- Sits between the two ball bearings of a small gear cluster in a robot joint, where play would show at the instrument's tip.
- Shaft: 5 mm, standing still.
- Bearings: 5 × 8 × 2 mm. Inner rings are 6.0 mm across at their faces, and outer rings begin at 7.0 mm.
- The clamped stack, both bearings included, is 6.0 mm long between a shaft shoulder and a plate.
- One M2 screw clamps the stack with up to 300 N.
- The bearings' preload must be adjustable at assembly.
- Runs dry, indoors; 120 a year.

The clamping force must pass through the inner rings alone, and the distance between them sets the preload. That calls for a plain sleeve with flat, parallel ends. It is turned from 303 stainless and its ends are ground, so a few micrometres can be taken off to suit the bearings.

It is 2.0 mm long, what the two bearings leave of the 6.0 mm stack.

The outside is 6.6 mm. This covers the inner rings' faces fully and stays 0.2 mm short of the outer rings, which turn. The bore is 5.1 mm, so the sleeve slides over the shaft and lies square on the rings without being guided by it.

The section is 13.8 mm², and 300 N gives 22 MPa, so the sleeve keeps its length under the screw.

The part in build123d (millimetres):

```python
"""Cluster spacer."""

from build123d import *

SMALL_BORE = 5
SMALL_W = 2
SMALL_SHOULDER = 6.6
FLANGE = 0.6
GEAR_W = 2.5
DISC_PLAY = 0.1
INPUT_DISC_T = 2.2  # each of the two discs of the gear that meshes with the cluster
INPUT_W = 2 * INPUT_DISC_T + DISC_PLAY
SMALL_GEAR_W = INPUT_W + 0.4
GEAR_Z = 3  # shaft shoulder, where the clamped stack starts
GEAR_TOP = GEAR_Z + GEAR_W
INPUT_Z = GEAR_TOP - INPUT_W  # underside of the cluster's small gear
LARGE_GEAR_Z = INPUT_Z + SMALL_GEAR_W
CLUSTER_TOP = LARGE_GEAR_Z + GEAR_W + FLANGE


def half_section(corners):
    """The sketch of a turned piece through corners (diameter, z) or (diameter, z, chamfer)."""
    points = []
    for before, corner, after in zip(corners[-1:] + corners[:-1], corners, corners[1:] + corners[:1]):
        a, point, b = (Vector(c[0] / 2, 0, c[1]) for c in (before, corner, after))
        points += [point + (p - point).normalized() * corner[2] for p in (a, b)] if len(corner) == 3 else [point]
    return Face(Wire.make_polygon(points))


d = SMALL_SHOULDER
bore = SMALL_BORE + 0.1
length = CLUSTER_TOP - GEAR_Z - 2 * SMALL_W

with BuildPart() as part:
    revolve(half_section([(bore, 0), (d, 0), (d, length), (bore, length)]), Axis.Z)

result = part.part
```
